Fitters set the end positions of an air slide with 4 mm round magnetic switches. Give them something along the slide's side to hold the switches anywhere over the stroke.

Datum: machine base, at mid-length. Two end plates offer side faces in one plane, from 144 mm either side of the middle outward. Each has an M3 thread, 7 mm deep, at 149 mm along and 28.5 mm up. The carriage passes between them, 1.5 mm behind that plane, with its switch magnet 35.7 mm up. Tooling may pass over at 46 mm.

Switches go in from the ends and must slide past the fixings. Somebody will lean a hand on it: 100 N at the middle, with no lasting bend. Yearly need: 1,200.

A constant section with a slot is an extrusion: 6063-T6, 6 x 14 mm, sawn to 308 mm and anodised. The slot is 4.2 mm round with a 3 mm mouth, so a 4 mm switch slides in from the end and cannot fall out sideways. Its centre is 10.4 mm above the lower edge, which puts that edge 25.3 mm above the base.

The screws sit low, 3.2 mm above the edge, in notches 6.35 mm wide cut down to a 2.5 mm web. The heads stay below the outer face, and 1.9 mm of metal remains between notch and slot.

The hand gives 100 × 288 / 4 = 7,200 N mm. With a section modulus of about 69 mm³ that is 104 MPa, below yield. The rail bends about 3 mm, so it will touch the carriage if that stands behind it.

The part in CadQuery (millimetres):

```python
"""Switch rail."""

import cadquery as cq

STROKE = 200
OVERRUN = 1  # between carriage and plate at each end of the stroke
SIDES = (-1, 1)
RAIL_SCREW_Y = 5
RAIL_SCREW_Z = 28.5
CARRIAGE_L = 86
SPAN = STROKE + CARRIAGE_L + 2 * OVERRUN  # between the plates
RAIL_W, RAIL_H, RAIL_Z = 6, 14, 25.3
RAIL_L = SPAN + 4 * RAIL_SCREW_Y
RAIL_WEB, RAIL_NOTCH, RAIL_HOLE = 2.5, 6.35, 3.4  # the screws' heads lie in notches
RAIL_HOLES = [(end * (SPAN / 2 + RAIL_SCREW_Y), RAIL_SCREW_Z - RAIL_Z) for end in SIDES]
SLOT_D, SLOT_MOUTH, SLOT_IN, SLOT_Z = 4.2, 3, 3.6, 10.4  # C-slot for 4 mm round cylinder switches
RAIL_CORNER = 0.4

slot = (
    cq.Workplane("XZ", origin=(-SLOT_IN, 0, SLOT_Z))
    .circle(SLOT_D / 2)
    .extrude(RAIL_L / 2, both=True)
    .moveTo(-RAIL_W / 2, 0)
    .rect(RAIL_W, SLOT_MOUTH)
    .extrude(RAIL_L / 2, both=True)
)

# In x (outward is -x) and z, from the lower edge of the face that lies on the plates.
rail = (
    cq.Workplane("XY")
    .box(RAIL_W, RAIL_L, RAIL_H)
    .translate((-RAIL_W / 2, 0, RAIL_H / 2))
    .edges("|Y")
    .fillet(RAIL_CORNER)
    .cut(slot)
)

notches = (
    cq.Workplane("YZ", origin=(-RAIL_WEB, 0, 0))
    .pushPoints([(y, 0) for y, z in RAIL_HOLES])
    .slot2D(2 * (RAIL_SCREW_Z - RAIL_Z) + RAIL_NOTCH, RAIL_NOTCH, 90)
    .extrude(-RAIL_W)
)
holes = cq.Workplane("YZ").pushPoints(RAIL_HOLES).circle(RAIL_HOLE / 2).extrude(-RAIL_W)

result = rail.cut(notches).cut(holes)
```
